The foot carries a six-axis arm on a flat plate, which is the datum. The plate has four M8 threads on a 132 mm circle at 45° to the x axis, and two 8 mm dowels on the same circle along x, standing 7 mm proud.

Above it, the first joint's flange has its reference plane at 99 mm. Its 101.94 mm spigot reaches 12.5 mm below that plane and its 112 mm shoulder 2 mm below. Six radial M4 threads lie 7.5 mm below the plane, at 40, 90, 150, 210, 270 and 330° from x. A rubber band 13 mm wide, on a 112 mm seat, seals the seam.

A cable enters on the +x side at 58 mm through an M16 gland. The joint puts up to 150 N·m on the foot when driven, and 202 N·m when its brake slips. One is needed a year.

Nearly everything here is round, so the foot is turned from hollow 6061 bar and then drilled in a jig. A 102 mm bore takes the spigot and leaves room for the cable. The 116 mm body has a 7 mm wall. Under the rubber band 5 mm remain, where 202 N·m gives only about 5 MPa between the screw holes.

The rim ends at 97 mm, under the flange's shoulder. Its top is turned down to 112 mm for the rubber band, which also covers the six countersunk screws. One of these sits 10° off the pitch, so the joint fits one way only.

The base is 149 mm across. Its screw seats are 15 mm wide and 12 mm above the plate, and clear the body by 0.5 mm. One dowel has a round hole, the other a slot 10 mm long that points at it, so a small error in their spacing doesn't jam the foot. A flat of 24 mm seats the gland. The surface stays uncoated.

The model, in FreeCAD:

```python
"""Arm foot."""

from math import cos, radians, sin, tan

import FreeCAD as App
import Part
from FreeCAD import Vector

X = Vector(1, 0, 0)
Z = Vector(0, 0, 1)
CLEAR = {4: 4.5, 8: 9}
SHOULDER_H = 162.5
FOOT_D, FOOT_PCD, FOOT_T, FOOT_SEAT = 149, 132, 12, 15
ODD_SCREW = 10
AXIS, BRANCH, LAND, SOCKET, BAND, COLLAR = 63.5, 58, 56, 51, 13, 2
COUNT, RADIAL = 6, 4
FOOT_H = SHOULDER_H - AXIS


def polar(r, angle, z=0):
    return Vector(r * cos(radians(angle)), r * sin(radians(angle)), z)


def outline(points):
    """A face in the XZ plane through corners (u, v), or (u, v, radius) where they are round."""
    corners = [Vector(p[0], 0, p[1]) for p in points]
    bends = []
    for i, p in enumerate(points):
        corner = corners[i]
        if len(p) == 3:
            r = p[2]
            back = (corners[i - 1] - corner).normalize()
            ahead = (corners[(i + 1) % len(corners)] - corner).normalize()
            half = back.getAngle(ahead) / 2
            start = corner + back * (r / tan(half))
            middle = corner + (back + ahead).normalize() * (r / sin(half) - r)
            end = corner + ahead * (r / tan(half))
            bends.append((start, middle, end))
        else:
            bends.append((corner, None, corner))
    edges = []
    for i, (start, middle, end) in enumerate(bends):
        edges.append(Part.makeLine(bends[i - 1][2], start))
        if middle is not None:
            edges.append(Part.Arc(start, middle, end).toShape())
    return Part.Face(Part.Wire(edges))


def turned(profile):
    """Revolves (radius, z) corners about z."""
    return outline(profile).revolve(Vector(0, 0, 0), Z, 360)


def holes(d, points, along, depth):
    return [Part.makeCylinder(d / 2, depth, p, along) for p in points]


def slot(length, width, center, depth):
    """A slot along x, cut upwards from its center."""
    r, h = width / 2, (length - width) / 2
    a, b = center + Vector(-h, -r, 0), center + Vector(h, -r, 0)
    c, d = center + Vector(h, r, 0), center + Vector(-h, r, 0)
    wire = Part.Wire([
        Part.makeLine(a, b),
        Part.Arc(b, center + Vector(h + r, 0, 0), c).toShape(),
        Part.makeLine(c, d),
        Part.Arc(d, center + Vector(-h - r, 0, 0), a).toShape(),
    ])
    return Part.Face(wire).extrude(Z * depth)


HEADS = {"ISO10642": {4: (8.96, 2.48)}}
FOOT_BOLTS = [polar(FOOT_PCD / 2, 45 + 90 * k) for k in range(4)]
FOOT_DOWELS = [polar(FOOT_PCD / 2, a) for a in (0, 180)]
FOOT_DOWEL_D, FOOT_DOWEL_DEPTH, FOOT_SLOT_L = 8, 11, 10
FOOT_GLAND_Z = 58


def radial_screws():
    """Where each countersunk screw of a receiver sits under its seal band, and the way it looks out. One stands off the pitch, so the flange fits one way only."""
    z = FOOT_H - (BAND + COLLAR) / 2
    angles = [(k + 0.5) * 360 / COUNT + ODD_SCREW * (k == 0) for k in range(COUNT)]
    return [(polar(LAND - 0.4, a, z), polar(1, a)) for a in angles]


def countersink(d):
    head = HEADS["ISO10642"][d][0] / 2
    return turned([(0, 1.3), (head + 1.3, 1.3), (CLEAR[d] / 2, CLEAR[d] / 2 - head), (CLEAR[d] / 2, -7), (0, -7)])


def make_arm_foot():
    """Four M8 on a 132 mm circle and two 8 mm dowels: one in a hole, the other in a slot that points at it."""
    top = FOOT_H - COLLAR
    foot = turned([
        (SOCKET, 0), (FOOT_D / 2 - 0.5, 0), (FOOT_D / 2, 0.5), (FOOT_D / 2, FOOT_T + 3, 4), (BRANCH, 36, 20),
        (BRANCH, FOOT_H - BAND), (LAND, FOOT_H - BAND), (LAND, top), (SOCKET + 0.5, top), (SOCKET, top - 0.5),
    ])

    cutters = []
    screw = countersink(RADIAL)
    for spot, out in radial_screws():
        cutters.append(screw.transformed(App.Placement(spot, App.Rotation(Z, out)).toMatrix()))
    cutters += holes(CLEAR[8], FOOT_BOLTS, Z, FOOT_T)
    cutters += holes(FOOT_SEAT, [p + Z * FOOT_T for p in FOOT_BOLTS], Z, 40)
    cutters += holes(FOOT_DOWEL_D, FOOT_DOWELS[:1], Z, FOOT_DOWEL_DEPTH)
    cutters.append(slot(FOOT_SLOT_L, FOOT_DOWEL_D, FOOT_DOWELS[1], FOOT_DOWEL_DEPTH))
    cutters += holes(16, [Vector(0, 0, FOOT_GLAND_Z)], X, BRANCH + 1)
    cutters += holes(24, [Vector(BRANCH - 1.5, 0, FOOT_GLAND_Z)], X, 2)
    for cutter in cutters:
        foot = foot.cut(cutter)
    return foot.removeSplitter()


result = make_arm_foot()
Part.show(result)
```
